Design the plate that carries a robot's vertical axis on its cross slide. Take the centre of its back face as datum, x across and y up.

Behind it, the slide offers two flat bands at |y| = 40 to 53, with M4 threads at (±17.25, ±46.5). Two 4 mm dowels stand 5 mm proud there, at (−40, −46.5) and (40, 46.5). In front, the vertical axis has a flat back 98 mm wide that covers the whole plate. It has M5 threads at (±38.5, ±65) and 4 mm dowel holes at (−38.5, 55) and (38.5, −55).

The M5 screws go in from behind, above and below a fixed beam that reaches y = ±49 and stands 12 mm behind the plate. The hanging load is 12 kg, with 10 N m of forward tilt. The two axes must come back square after service. Indoor use, 300 a year.

Two screw patterns meet here, and each must be reached while the other part is in its way. The M4 screws go in first, from the front, with their heads sunk 4.4 mm so that the vertical axis lies flat over them. The M5 screws then come from behind through plain 5.5 mm holes. To clear the beam they sit at y = ±65, which makes the plate 150 mm high; it is 98 mm wide like the axis it carries.

At 10 mm thick, 5.6 mm remain under the sunk heads and a dowel can be pressed in 7 mm deep. Strength does not decide: 10 N m over 130 mm is 77 N a row, and its 18.5 mm lever bends the plate with about 1 MPa.

It is milled from 6061-T6 plate in two set-ups. The dowel holes are reamed, 4.02 mm to slip over the slide's dowel at (−40, −46.5) and 3.98 mm to hold its own. Two round holes for each dowel pair, 123 mm apart behind and 134 mm in front, would leave only about 0.01 mm of play; separately milled parts can differ by 0.02 mm, so some would bind. The slide's dowel at (40, 46.5) therefore enters a milled slot, 4.02 mm wide and 7 mm long, that points at the other dowel: it gives way along the line between them and still holds the plate square. The vertical axis's designer is asked for the same slot at (38.5, −55), pointing at (−38.5, 55); with a round hole there, the front pair can still bind. The edges are broken 0.4 mm and the plate is powder coated, with the dowel holes, the slot and both faces masked: a coat of some 0.07 mm would close the holes and, where uneven, tilt the axis.

CAD program (FreeCAD, mm):

```python
"""X plate."""

import FreeCAD as App
import Part
from FreeCAD import Vector

CLEAR = {3: 3.4, 4: 4.5, 5: 5.5, 6: 6.6, 8: 9.0}
RECESS = {3: 6.0, 4: 8.0, 5: 10.0, 6: 11.0, 8: 14.0}
EDGE = 0.4  # broken edges round both faces
DOWEL_PRESS = 3.98
DOWEL_SLIP = 4.02
MODULE_W = 98
EAR_Y, EAR_PITCH = 46.5, 34.5
X_PLATE_H, X_PLATE_T = 150, 10
X_PLATE_SCREWS = [(x, y) for x in (-38.5, 38.5) for y in (-65, 65)]
X_EAR_DOWELS, X_PLATE_DOWELS = ((-40, -EAR_Y), (40, EAR_Y)), ((-38.5, 55), (38.5, -55))
X_SLOT_L = 7  # the slide's first dowel locates the plate in a hole, the second squares it in a slot
Z = Vector(0, 0, 1)


def pair(pitch):
    return (-pitch / 2, pitch / 2)


def holes(part, points, d, depth):
    """Holes down from points on the top face."""
    return part.cut([Part.makeCylinder(d / 2, depth, Vector(x, y, X_PLATE_T - depth)) for x, y in points])


def counterbored(part, points, m, thickness):
    part = holes(part, points, CLEAR[m], thickness)
    return holes(part, points, RECESS[m], m + 0.4)


def break_edges(part):
    return part.makeChamfer(EDGE, [e for e in part.Edges if e.BoundBox.ZLength < 0.01])


def slot_face(centre, direction, length, width):
    r = width / 2
    along = Vector(direction).normalize()
    across = Z.cross(along) * r
    a = centre - along * (length / 2 - r)
    b = centre + along * (length / 2 - r)
    return Part.Face(Part.Wire([
        Part.LineSegment(a - across, b - across).toShape(),
        Part.Arc(b - across, b + along * r, b + across).toShape(),
        Part.LineSegment(b + across, a + across).toShape(),
        Part.Arc(a + across, a - along * r, a - across).toShape(),
    ]))


X_EARS = [(x, y) for x in pair(EAR_PITCH) for y in pair(2 * EAR_Y)]


def make_x_plate():
    plate = Part.makeBox(MODULE_W, X_PLATE_H, X_PLATE_T, Vector(-MODULE_W / 2, -X_PLATE_H / 2, 0))
    plate = break_edges(plate)
    plate = counterbored(plate, X_EARS, 4, X_PLATE_T)
    plate = holes(plate, X_PLATE_SCREWS, CLEAR[5], X_PLATE_T)
    hole, slot = [Vector(x, y, 0) for x, y in X_EAR_DOWELS]
    plate = holes(plate, [(hole.x, hole.y)], DOWEL_SLIP, X_PLATE_T)
    plate = plate.cut(slot_face(slot, slot - hole, X_SLOT_L, DOWEL_SLIP).extrude(Z * X_PLATE_T))
    plate = holes(plate, X_PLATE_DOWELS, DOWEL_PRESS, X_PLATE_T)
    return plate.removeSplitter()


result = make_x_plate()
Part.show(result)
```
